This plate is the floor of an indoor robot carrier, 20 a year, and passes 100 kg from four welded posts to four castors. From its centre (x across, y along, mm) it meets posts with 20 mm necks at (±145, ±280); castors at (±220, ±302), M8 on 80 × 60, their wheels trailing by 38; pressed 8 mm pegs at (±188, 72); a 60 mm cable way at (0, 50); M5 screws from below at (±126, 105/210/375), (±70, ±403), (±248, ±150), (±236, ±368) and (±230, ±392), the last two threaded above the plate where x and y share a sign; and M4 screws from above at (193, −306), (151, −348), (−193, 306), (−151, 348), (±98, −190), (±78, −55), (±90, 12/88), (±88, 170), (190, −98/38) and (−190, −93/33/127/173). Room is 560 × 700, with ends 510 wide out to 820 overall.

Everything meets this piece in one plane, so it is a flat plate of S235, laser-cut with all its holes in one go. Then the M4 and M5 threads are cut and the peg holes reamed to 8 mm.

Each post brings about 250 N, and the nearest castor's centre is √(75² + 22²) = 78 mm away. Its wheel touches the floor 38 mm off that centre, so the lever can reach 116 mm. Over a strip 100 mm wide, 5 mm of steel sees 6 × 250 × 116/(100 × 25) = 70 MPa, far below yield at 235 MPa. The same 5 mm gives an M5 screw a thread as long as its diameter, so no nuts are needed there. The castors take through bolts in 9 mm holes.

The body is 548 × 690 mm. The ends narrow to 500 mm and run out to 818 overall, which keeps them inside the room at the corners and still reaches the outermost screws at y = ±403. Post holes are 20.3 mm, so the necks drop in before welding.

CAD program (CadQuery, mm):

```python
"""Chassis plate."""

import math
import cadquery as cq

BASE_L = 890
BASE_W = 580
SKIRT_WALL = 3
SIDE_SKIRT_LUG = 150
END_SKIRT_LUG = 70
LUG_SCREW = 39
CORNER_SCREWS = [(236, 368), (230, 392)]
SCANNER_X, SCANNER_Y, SCANNER_BACK, SCANNER_FEET = 225, 380, 55, 60
CHASSIS_T, CHASSIS_W, CHASSIS_L = 5, 548, 690
NOSE_W, NOSE_L = 500, 818
LOAD_POST_X, LOAD_POST_Y, LOAD_POST_NECK = 145, 280, 20
CASTOR_X, CASTOR_Y, CASTOR_HOLES = 220, 302, (80, 60)
SWING_X, SWING_T = 178, 20
SPRING_Y = 72
BATTERY_Y = 240
TRAY_W, TRAY_SCREW_Y = 224, (-135, -30, 135)
WELL_Y, WELL_D = 50, 60  # cable way through the chassis plate
UNITS = {  # length between the ears, angle, places on the chassis plate
    "Carrier computer": (180, 0, [(0, -190)]),
    "Motor controller": (140, 0, [(0, -55)]),
    "Contactor": (60, 90, [(-90, WELL_Y), (90, WELL_Y)]),
    "Power unit": (160, 0, [(0, 170)]),
    "Safety controller": (120, 90, [(190, -30)]),
    "Carrier router": (110, 90, [(-190, -30)]),
    "Gyro": (30, 90, [(-190, 150)]),
}
EAR = 8
CLEARANCE = {2.5: 2.9, 3: 3.4, 4: 4.5, 5: 5.5, 6: 6.6, 8: 9, 10: 11}
CORNERS = [(1, 1), (-1, 1), (-1, -1), (1, -1)]


def ears(length, angle, places):
    reach = length / 2 + EAR
    dx, dy = (reach, 0) if angle == 0 else (0, reach)
    return [(x + s * dx, y + s * dy) for x, y in places for s in (-1, 1)]


load_posts = [(sx * LOAD_POST_X, sy * LOAD_POST_Y) for sx, sy in CORNERS]
castor_bolts = [
    (sx * CASTOR_X + bx * CASTOR_HOLES[0] / 2, sy * CASTOR_Y + by * CASTOR_HOLES[1] / 2)
    for sx, sy in CORNERS
    for bx, by in CORNERS
]
springs = [(sx * (SWING_X + SWING_T / 2), SPRING_Y) for sx in (-1, 1)]
tray_screws = [(sx * (TRAY_W / 2 + 14), BATTERY_Y + y) for sx in (-1, 1) for y in TRAY_SCREW_Y]

lug_inset = SKIRT_WALL + LUG_SCREW
skirt_lugs = [(sx * END_SKIRT_LUG, sy * (BASE_L / 2 - lug_inset)) for sx, sy in CORNERS]
skirt_lugs += [(sx * (BASE_W / 2 - lug_inset), sy * SIDE_SKIRT_LUG) for sx, sy in CORNERS]

# The scanners stand at 45 degrees in two opposite corners
c45 = math.cos(math.radians(45))
foot_y = SCANNER_BACK + 20
scanner_feet = [
    (s * (SCANNER_X + (x - foot_y) * c45), s * (-SCANNER_Y + (x + foot_y) * c45))
    for s in (1, -1)
    for x in (-SCANNER_FEET / 2, SCANNER_FEET / 2)
]
unit_ears = [p for unit in UNITS.values() for p in ears(*unit)]

holes = (
    cq.Workplane("XY")
    .pushPoints([(0, WELL_Y)]).circle(WELL_D / 2)
    .pushPoints(castor_bolts).circle(CLEARANCE[8] / 2)
    .pushPoints(load_posts).circle((LOAD_POST_NECK + 0.3) / 2)
    .pushPoints(springs).circle(8 / 2)
    .pushPoints(tray_screws + skirt_lugs).circle(5 / 2)
    .pushPoints([(-s * x, s * y) for s in (-1, 1) for x, y in CORNER_SCREWS]).circle(5 / 2)
    .pushPoints([(s * x, s * y) for s in (-1, 1) for x, y in CORNER_SCREWS]).circle(6 / 2)
    .pushPoints(scanner_feet + unit_ears).circle(4 / 2)
    .extrude(CHASSIS_T)
)

nose = cq.Workplane("XY").rect(NOSE_W, NOSE_L).extrude(CHASSIS_T).edges("|Z").fillet(20)
plate = (
    cq.Workplane("XY")
    .rect(CHASSIS_W, CHASSIS_L)
    .extrude(CHASSIS_T)
    .edges("|Z")
    .fillet(5)
    .union(nose)
    .cut(holes)
)

result = plate
```
